In a robot gripper, each finger rides on a rail carriage and is pushed by a rack that lies further back. This part connects the three. x = 0 is the carriage's mounting face, forward positive; y is the jaw's travel, from the gripper's middle; z is height above its axis.
- Carriage: 20 mm wide (z ±10), M3 threads 3 mm deep at y = 13 and 29, z = ±7.5.
- Rack: front face at x = -13.7, back edge at z = 16.5, ending at y = 33; two M2.5 screws come through it at y = 17 and 27, z = 13.
- Finger: flat foot covering y 7 to 33, z ±28, with M3 screws at y = 22, z = ±13.5.
- A fixed guard starts at z = 18.8 beside the rack.
- Pinch: 83 N at a fingertip 71.5 mm ahead. The rack's teeth also push it outward with 30 N. Both forces reach the rack at z = 9: at y = 0 with the jaw shut, and at y = -44, counted on the jaw, with it fully open.
- 400 a year.

A plate on the carriage with one leg reaching back does the job in a single piece, milled from 6061-T6 from the leg's side and then from the front.

The plate is 3.5 mm thick. The finger's foot must lie flat on it, so the carriage screws are countersunk. The lower finger screw has only the plate to hold in: 3.5 mm is seven turns of M3. Pinching tips the finger about the plate's outer edge, 11 mm from its screws. That is 83 x 68 / 11 = 510 N, or 255 N a screw.

The leg is 20 mm long and 7.5 mm thick, and passes the carriage with 0.5 mm to spare. At its end a 1.5 mm lip hooks over the rack's back edge. The teeth's 30 N then presses the rack against solid metal. With the jaw fully open the teeth mesh 57 mm beyond the lip's inner end, though, and the rack pries about that end with 30 x 57 + 83 x 4 = 2040 N mm. The outer of its two small screws, 14 mm away, holds this with 146 N. With half of the 83 N along the travel it carries about 150 N, or 45 MPa of shear in an M2.5, which a steel screw bears easily. The lip ends at z = 18, 0.8 mm from the guard.

The model, in FreeCAD:

```python
"""Finger carrier. A plate on the carriage, with a leg that reaches back past the carriage to the rack; the teeth push the rack against the leg's lip.
Here x counts from the gripper's flange: the carriage's mounting face lies at x = 78.5."""

import FreeCAD as App
import Part
from FreeCAD import Vector

CLEAR = {2: 2.2, 2.5: 2.9, 3: 3.4, 4: 4.5, 8: 9}  # clearance holes
PITCH = {2: 0.4, 2.5: 0.45, 3: 0.5, 4: 0.7, 8: 1.25}
SMALL_LENGTH = 46  # the gripper's motor module
HUB_UP = 3.5
GAP = 0.5
CUP_RIM = 5.5
FRONT_SPIGOT = 5.5
FRONT_FLANGE = 1.8
GRIP_MOTOR_X, FRONT_RING_T = CUP_RIM + GAP + SMALL_LENGTH, FRONT_SPIGOT + FRONT_FLANGE
GROOVE = 0.8  # the beam under the rail is let in so deep into the ring on the motor's front
BEAM_X = GRIP_MOTOR_X + FRONT_RING_T - GROOVE
BEAM_T = 10
RAIL_X = BEAM_X + BEAM_T
CARRIAGE_H = 10
CARRIAGE_Y = 21
CARRIAGE_SCREWS = [(a, b) for a in (-8, 8) for b in (-7.5, 7.5)]
GEAR_W = 5
FLANGE_T = 4
PINION_X = GRIP_MOTOR_X + HUB_UP + FLANGE_T
RACK_X = PINION_X + 0.3
RACK_Y = (-52, 33)
RACK_BACK = 16.5
RACK_SCREWS = (17, 27)
RACK_SCREW_Z = 13
CARRIER_X, CARRIER_T, CARRIER_Y, LEG_Z, LEG_LIP = RAIL_X + CARRIAGE_H, 3.5, (7, RACK_Y[1]), 10.5, 1.5
FINGER_X = CARRIER_X + CARRIER_T
FORWARD, BACK = Vector(1, 0, 0), Vector(-1, 0, 0)


def on(x, points):
    """Places on the plane at x, for holes and for their screws."""
    return [Vector(x, y, z) for y, z in points]


def bored(places, direction, d, depth):
    return [Part.makeCylinder(d / 2, depth, place, direction) for place in places]


def tapped(places, direction, d, depth):
    """A blind thread, with its core hole two pitches deeper."""
    return (bored(places, direction, d, depth)
            + bored(places, direction, d - PITCH[d], depth + 2 * PITCH[d]))


def sunk(places, direction, d, depth):
    """A hole for an ISO 10642 screw."""
    heads = [Part.makeCone(1.12 * d, d / 2, 0.62 * d, place, direction) for place in places]
    return bored(places, direction, CLEAR[d], depth) + heads


def block(x, y, z):
    return Part.makeBox(x[1] - x[0], y[1] - y[0], z[1] - z[0], Vector(x[0], y[0], z[0]))


FINGER_SCREWS = [(sum(RACK_SCREWS) / 2, side * (LEG_Z + RACK_BACK) / 2) for side in (-1, 1)]
CARRIER_SCREWS = [(CARRIAGE_Y + a, b) for a, b in CARRIAGE_SCREWS]

part = block((CARRIER_X, FINGER_X), CARRIER_Y, (-RACK_BACK, RACK_BACK + LEG_LIP))
seat, leg = RACK_X + GEAR_W, (RACK_SCREWS[0] - 4, CARRIER_Y[1])
part = part.fuse(block((seat, CARRIER_X), leg, (LEG_Z, RACK_BACK + LEG_LIP)))
part = part.fuse(block((seat - LEG_LIP, seat), leg, (RACK_BACK, RACK_BACK + LEG_LIP)))
part = part.removeSplitter()

holes = sunk(on(FINGER_X, CARRIER_SCREWS), BACK, 3, CARRIER_T)
holes += tapped(on(FINGER_X, FINGER_SCREWS), BACK, 3, 4.8)
holes += tapped(on(seat, [(y, RACK_SCREW_Z) for y in RACK_SCREWS]), FORWARD, 2.5, 5.8)
for hole in holes:
    part = part.cut(hole)

result = part.removeSplitter()
Part.show(result)
```
